The fingers of a small gripper each need a pin to swing on, 40,000 pins a year in all. From the pin's middle: the finger's bore is 4.00 mm and 10 mm long, centred; it works in a slot 10.3 mm wide; beyond that the aluminium housing supports the pin in 4 mm holes out to 13.75 mm on each side, where nothing may stick out. An M3 set screw comes in square to the pin, 9.75 mm from the middle, and must keep it from creeping out. The finger swings 21° up to 180 times a minute, greased, with up to 128 N across the pin. Service staff must be able to push the pin out again.

The finger turns directly on the pin, so the surface must be hard and smooth: 420 stainless, hardened and ground. The plain blank is headed from wire, which suits 40,000 a year, and then grooved.

At 3.97 mm it turns freely in the 4 mm finger bore and slides into the housing by hand. Two shear planes share the 128 N: 128 / (2 x 12.4) = 5 MPa. A length of 27.5 mm would use the full depth of both supports, but be flush only when the pin sits exactly in the middle. The groove leaves the screw's full 3 mm (3.15 - 3) / 2 = 0.075 mm each way, and its tip more, since that is chamfered to 2 mm. At the rim of the groove, 0.385 mm up, the tip is 2 + 2 x 0.385 = 2.77 mm across, which leaves (3.15 - 2.77) / 2 = 0.19 mm. An end could stand out by that much, where nothing may. So the pin is 26.5 mm long, which puts each end 0.5 mm inside and keeps 0.31 mm of that for tolerances; the groove stays 9.75 mm from the middle.

At 9.75 mm from the middle a groove 3.15 mm wide and 3.2 across takes the tip of the 3 mm screw. It stops the pin lengthwise. Any mark the screw leaves lies below the running diameter, so the pin still comes out. Chamfers of 0.4 mm lead it in.

CAD program (OpenSCAD, mm):

```openscad
// Pivot pin.

$fn = 96;

body_thickness = 27.5;
pivot_d = 4;
lock_y = 9.75;
pin_d = pivot_d - 0.03;
pin_length = body_thickness - 1;  // each end 0.5 inside, more than the play at the set screw
pin_chamfer = 0.4;
dimple_d = 1;
pin_groove_d = 3.2;  // takes the tip of the set screw
pin_groove_width = 3.15;

end = pin_length / 2;

module pin() {
    r = pin_d / 2;
    groove_r = pin_groove_d / 2;
    dimple_r = dimple_d / 2;  // also its depth

    rotate_extrude()
        polygon([
            [0, -end + dimple_r],
            [dimple_r, -end],
            [r - pin_chamfer, -end],
            [r, -end + pin_chamfer],
            // groove for the set screw
            [r, lock_y - pin_groove_width / 2],
            [groove_r, lock_y - pin_groove_width / 2],
            [groove_r, lock_y + pin_groove_width / 2],
            [r, lock_y + pin_groove_width / 2],
            [r, end - pin_chamfer],
            [r - pin_chamfer, end],
            [dimple_r, end],
            [0, end - dimple_r]
        ]);
}

pin();
```
